A sealed buoy hood breathes through a membrane vent, which has to hide behind a solar panel. This part holds the vent in a recess of the hood's wall. The wall is 4 mm polyethylene with a 50 mm hole, and the panel's back lies 1.6 mm outside it. The vent has an M32 x 1.5 thread 10 mm long, a head 12 mm high and 36 across flats, and a sealing ring under the head; its lock nut is 6 mm high and 41 across flats. Air must pass freely over the head. Spray and, at times, 1 m of sea water reach the recess, and none may get past into the hood. One goes into each buoy, so 20 a year.

The head is 12 mm high, but only 5.6 mm lie between the wall's inner face and the panel. A round cup behind the wall gives the missing depth. At 10 mm deep it puts the vent's seat 15.6 mm behind the panel, which leaves 3.6 mm for air over the head.

HDPE welds to the wall, and a cup this simple is turned from rod. Its 50 mm bore continues the wall's hole without a step and leaves 4 mm round the corners of the vent's hexagon.

The floor is 4 mm thick because the thread is 10 mm long and the nut takes 6. Its 32.5 mm hole passes the thread with little play, and the flat face round it seats the sealing ring. The side wall is 3 mm, which makes the cup 56 mm across, so the 47 mm corners of the nut bear fully on its back.

The part in build123d (millimetres):

```python
"""Hood vent cup. From the face that the vent seals on."""

from build123d import *

BIG_VENT_D = 32
HOOD_CUP_BORE = 50
CUP_DEPTH, CUP_WALL, CUP_FLOOR, CUP_PLAY = 10, 3, 4, 0.5


def turned(profile):
    """A solid of revolution about Z from (radius, z) corners."""
    with BuildPart() as part:
        with BuildSketch(Plane.XZ):
            Polygon(*profile, align=None)
        revolve(axis=Axis.Z)
    return part.part


hole, inside, outside = (BIG_VENT_D + CUP_PLAY) / 2, HOOD_CUP_BORE / 2, HOOD_CUP_BORE / 2 + CUP_WALL

result = turned([(hole, 0), (hole, -CUP_FLOOR), (outside, -CUP_FLOOR), (outside, CUP_DEPTH), (inside, CUP_DEPTH), (inside, 0)])
```
